A prosthetic hip joint swings on four pivots. This link joins the two front ones, and a hydraulic damper pulls on it.

Measured from the centre of the lower pivot, with the upper one straight above:
- Upper pivot at 84.5 mm. Both hold a spherical plain bearing, 16 mm outside, with a ring 5 mm wide.
- Damper pin, 6 mm in diameter, 16.7 mm behind and 22.7 mm up. The damper's eye and its spacers need 9 mm between supports, and the eye swings as the hip bends.
- The damper pulls with up to 2.9 kN.
- At the top the link moves in a slot 17 mm wide. On each side a spacer's flange, 1.05 mm thick and 19 mm across, lies between link and slot, and keeps the link from spinning on its two bearings.
- Sweat and rain; the link is partly in view.

Quantity: 200 a year.

Three parallel bores in one slim piece suit milling from bar, with all three reamed in one set-up so that their spacing holds. 303 stainless machines best, but its sulphur lets salty sweat pit it, and pits can start cracks in a link that is loaded at every step. I choose 316L: it is slower to mill, which 200 a year can bear, and polished it needs no coating in sweat.

The link is 13 mm wide, which leaves 2 mm a side in the 17 mm slot: 1.05 mm for the spacer's flange and 0.95 mm of play. The bearing seats are 15.97 mm for a light press, in eyes of 10.1 mm radius, so 2.1 mm of metal surrounds each ring. Between the eyes the link narrows to a waist about 12 mm deep.

The damper's lug grows from the rear edge. A 9 mm slot makes it a fork with two cheeks of 2 mm. At 2.9 kN the pin presses them with 2,900 / (2 × 2 × 6) = 120 MPa. The slot continues below and above the lug, to give the eye room to swing. The pin's hole is 5.98 mm, to hold it by press. Outer edges are rounded by 1 mm.

The part in build123d (millimetres):

```python
"""Hip front link."""

import math
from build123d import *

THROUGH = 300
LIGHT_PRESS = 0.03
GE8 = (8, 16, 8, 5, 13)
UPPER_BALL = (-25, 3)
LOWER_BALL = (-49, -78)
DOWEL_HOLE = 5.98
FRONT_LINK_HALF, FRONT_LINK_EYE, FRONT_LINK_WAIST, FRONT_LINK_EDGE = 6.5, 10.1, (4.2, 6.2), 1
FRONT_LINK_HOLLOWS, FRONT_LINK_FLARE = [(44, 60), (15, 10)], (60, 30)  # ahead and behind: height, radius
DAMPER_LUG_R, DAMPER_FORK = 7.5, [(11, -20), (7.2, 10)]  # the fork's two cuts: floor, lower end
BRIDGE_CORNER = 3.2
HIP_DAMPER_TOP = (-26.5, -61)
DAMPER_GAP = 4.5
CUT = Mode.SUBTRACT


def sin(angle):
    return math.sin(math.radians(angle))


def cos(angle):
    return math.cos(math.radians(angle))


def tan(angle):
    return math.tan(math.radians(angle))


def side(x):
    """The plane of a side profile (y, z) at x."""
    return Plane.YZ.offset(x)


def front(y):
    """The plane of a front profile (x, z) at y; it looks toward the toes."""
    return Plane.XZ.offset(-y)


def toward(at, way):
    """A place whose z points along way."""
    return Location(Plane(origin=at, z_dir=way))


def outline(corners):
    """A face through corners (u, v) or (u, v, radius); a fourth number is the radius of an anticlockwise arc that leads there."""
    points, runs = [Vector(*c[:2]) for c in corners], []
    for k, (corner, p) in enumerate(zip(corners, points)):
        radius = corner[2] if len(corner) > 2 else 0
        back, on = (points[k - 1] - p).normalized(), (points[(k + 1) % len(points)] - p).normalized()
        half = back.get_angle(on) / 2
        runs.append([p + back * (radius / tan(half)), p + (back + on).normalized() * (radius / sin(half) - radius), p + on * (radius / tan(half))] if radius else [p])
    edges = []
    for run, following, corner in zip(runs, runs[1:] + runs[:1], corners[1:] + corners[:1]):
        chord = following[0] - run[-1]
        if len(run) == 3:
            edges.append(Edge.make_three_point_arc(*run))
        if len(corner) == 4:
            rise = corner[3] - math.sqrt(corner[3] ** 2 - chord.length ** 2 / 4)
            edges.append(Edge.make_three_point_arc(run[-1], run[-1] + chord / 2 + Vector(chord.Y, -chord.X).normalized() * rise, following[0]))
        elif chord.length > 1e-6:
            edges.append(Edge.make_line(run[-1], following[0]))
    return Face(Wire(edges))


def belt(circles):
    """A face bounded by tangents round circles (u, v, radius), anticlockwise; a negative radius is a hollow."""
    lines = []
    for (u0, v0, r0), (u1, v1, r1) in zip(circles, circles[1:] + circles[:1]):
        normal = math.degrees(math.atan2(v1 - v0, u1 - u0) - math.acos((r0 - r1) / math.hypot(u1 - u0, v1 - v0)))
        lines.append((Vector(u0 + r0 * cos(normal), v0 + r0 * sin(normal)), Vector(u1 + r1 * cos(normal), v1 + r1 * sin(normal)), normal))
    edges = []
    for k, (u, v, r) in enumerate(circles):
        before, after = lines[k - 1], lines[k]
        middle = before[2] + ((after[2] - before[2]) % 360 - 360 * (r < 0)) / 2
        edges += [Edge.make_three_point_arc(before[1], (u + r * cos(middle), v + r * sin(middle)), after[0]), Edge.make_line(*after[:2])]
    return Face(Wire(edges))


def across(face, x0, x1=None, mode=Mode.ADD):
    """Extrudes a side profile from x0 to x1, or x0 to each side."""
    x0, x1 = sorted((x0, -x0 if x1 is None else x1))
    extrude(side(x0) * face, x1 - x0, dir=(1, 0, 0), mode=mode)


def lengthwise(face, y0, y1, mode=CUT):
    """Extrudes a front profile from y0 to y1."""
    extrude(front(y0) * face, y1 - y0, dir=(0, 1, 0), mode=mode)


def oblong(u0, u1, v0, v1, radius=0):
    return outline([(u0, v0, radius), (u1, v0, radius), (u1, v1, radius), (u0, v1, radius)])


def boss(at, way, d, length, mode=Mode.ADD):
    with Locations(toward(at, way)):
        Cylinder(d / 2, length, align=(Align.CENTER, Align.CENTER, Align.MIN), mode=mode)


def hole(at, way, d, depth):
    boss(at, way, d, depth, CUT)


def cross_hole(centre, d):
    """A hole through from side to side at (y, z)."""
    hole((-THROUGH, *centre), (1, 0, 0), d, 2 * THROUGH)


def flank_edges(piece):
    """The outlines of a piece's two outermost side faces."""
    groups = piece.faces().filter_by(Plane.YZ).group_by(Axis.X)
    return [edge for face in groups[0] + groups[-1] for edge in face.outer_wire().edges()]


FRONT_LINK = Vector(*UPPER_BALL) - Vector(*LOWER_BALL)
DAMPER_LUG = tuple((Vector(*HIP_DAMPER_TOP) - Vector(*LOWER_BALL)).rotate(Axis.Z, FRONT_LINK.get_angle(Vector(0, 1))))[:2]

ahead = [(-FRONT_LINK_WAIST[0] - r, z, -r) for z, r in FRONT_LINK_HOLLOWS]
z, r = FRONT_LINK_FLARE
with BuildPart() as piece:
    across(belt([(0, 0, FRONT_LINK_EYE), (*DAMPER_LUG, DAMPER_LUG_R), (FRONT_LINK_WAIST[1] + r, z, -r), (0, FRONT_LINK.length, FRONT_LINK_EYE), *ahead]), FRONT_LINK_HALF)
    fillet(flank_edges(piece), FRONT_LINK_EDGE)
    for floor, end in DAMPER_FORK:
        lengthwise(oblong(-DAMPER_GAP, DAMPER_GAP, end, z, BRIDGE_CORNER), floor, THROUGH)
    for eye in (0, FRONT_LINK.length):
        cross_hole((0, eye), GE8[1] - LIGHT_PRESS)
    cross_hole(DAMPER_LUG, DOWEL_HOLE)

result = piece.part
```
